Job: to roll along walls and shelves at the end of a robot's squeegee, so that nothing scrapes.

- It turns on an upright stainless shoulder screw, 8 mm across and 25 long under the head, with a 1.6 mm washer of 16 mm diameter above and below.
- The squeegee's rubber tip ends 47 mm outside the screw's axis. The roller should reach just as far, so that the tip still wipes the edge of the floor.
- Usual contact is light. If the drives force the tail against a wall, up to 950 N.
- Wet, gritty, never oiled. It must not mark paint.
- 800 a year.

The tip's reach gives the diameter: 94 mm. I turn it from acetal, which runs on a wet steel pin without a bush or grease, and is softer than the shelves it touches. A mould would be cheaper per piece, but a plain disc at 800 a year is quick work on a lathe.

The bore is 8.2. Its bearing length is 21 mm, so 950 N presses with 950 / (8 x 21) = 5.7 MPa, which acetal stands for a short push.

The rim is 22 high and its edges are bevelled by 2, to ride over joints in a skirting. At that height the stack would be 22 + 3.2 = 25.2, and the screw would clamp it. So the middle of the top is turned 1 mm lower, which leaves 0.8 of play.

The model, in CadQuery:

```python
"""Wall roller."""

import cadquery as cq

SHOULDER_D = 8
ROLLER_D = 94
ROLLER_H = 22


def roller_profile():
    r, bore = ROLLER_D / 2, SHOULDER_D / 2 + 0.1
    return [(bore, 0), (r - 2, 0), (r, 2), (r, ROLLER_H - 2), (r - 2, ROLLER_H), (r - 12, ROLLER_H), (r - 13, ROLLER_H - 1), (bore, ROLLER_H - 1)]


result = (
    cq.Workplane("XZ")
    .polyline(roller_profile())
    .close()
    .revolve(360, (0, 0, 0), (0, 1, 0))
)
```
